- Exchangeable block that carries heat from a flat tray floor into eight 50 mL tubes, up to 120 °C.
- Tubes: 29.3 mm across, ending in an 82° cone 15 mm long; caps 35 mm. A 15 mL sample must lie inside the block.
- Tray: the outline must be 95 x 150 mm; play is 1.4 mm a side at the mouth and 0.5 mm at the floor. The block stands on a flat pad of 90 x 145 mm, held by weight alone. A lid's ledge is 55.5 mm above the pad.
- Two reference probes, 3.5 mm across, go in at least 25 mm.
- It is lifted straight up by an M5 rod with 8 mm of thread, at the centre.
- 160 W enters from below.
- Washed, wiped with alcohol, may be autoclaved.
- 5,000 a year.

Heat has to spread evenly from one face to eight wells, so I take 6061, a good conductor that mills cleanly, and anodise it for washing. Sawn bar is milled, with every hole from the top; the underside stays one flat face, because only weight presses it on the pad.

The wells are 29.8 mm across and 48 mm deep, with the last 15 mm an 82° cone like the tube's. The tube's tip stands on the well's small flat floor, which leaves about 0.2 mm of air round the cone of a centred tube. Caps of 35 mm set the 36 mm pitch along the length and leave 6.2 mm of metal between wells. The rows are 41 mm apart. At 50 mm high, the block leaves 2 mm under each cone and stays below the lid's ledge.

The M5 hole sits at the centre, so the block hangs level; its thread is 10 mm deep. The probe holes, 4 x 30 mm, lie on the centreline 36 mm either side of it, each among four wells. Well and probe mouths are chamfered by 0.5 mm and outer edges by 1 mm.

The part in build123d (millimetres):

```python
"""Block."""

import math
from build123d import *

BLOCK_W = 95
BLOCK_L = 150
BLOCK_H = 50
BLOCK_R = 3
BLOCK_EDGE = 1
WELL_D, WELL_DEEP, WELL_PITCH, WELL_COUNT, LEAD_IN = 29.8, 48, (41, 36), (2, 4), 0.5
CONE_H, CONE_ANGLE = 15, 82  # the well ends in the tube's cone
PROBE_D, PROBE_DEEP, LIFTER_D, LIFTER_SINK, LIFTER_DEEP, LIFTER_DRILL = 4, 30, 5, 5.6, 10, 14  # thermometer holes and M5 for the lifter
UP = (Align.CENTER, Align.CENTER, Align.MIN)


def tan(degrees):
    return math.tan(math.radians(degrees))


with BuildPart() as block:
    with BuildSketch():
        RectangleRounded(BLOCK_W, BLOCK_L, BLOCK_R)
    extrude(amount=BLOCK_H)
    chamfer(block.faces().filter_by(Plane.XY).edges(), BLOCK_EDGE)
    with Locations((0, 0, BLOCK_H)):
        with GridLocations(*WELL_PITCH, *WELL_COUNT):
            CounterSinkHole(WELL_D / 2, WELL_D / 2 + LEAD_IN, WELL_DEEP - CONE_H, 90)
            with Locations((0, 0, -WELL_DEEP)):
                Cone(WELL_D / 2 - CONE_H * tan(CONE_ANGLE / 2), WELL_D / 2, CONE_H, align=UP, mode=Mode.SUBTRACT)
        with GridLocations(0, 2 * WELL_PITCH[1], 1, 2):
            CounterSinkHole(PROBE_D / 2, PROBE_D / 2 + LEAD_IN, PROBE_DEEP, 90)
        CounterSinkHole(LIFTER_D / 2, LIFTER_SINK / 2, LIFTER_DEEP, 90)
        Hole(2.1, LIFTER_DRILL)

result = block.part
```
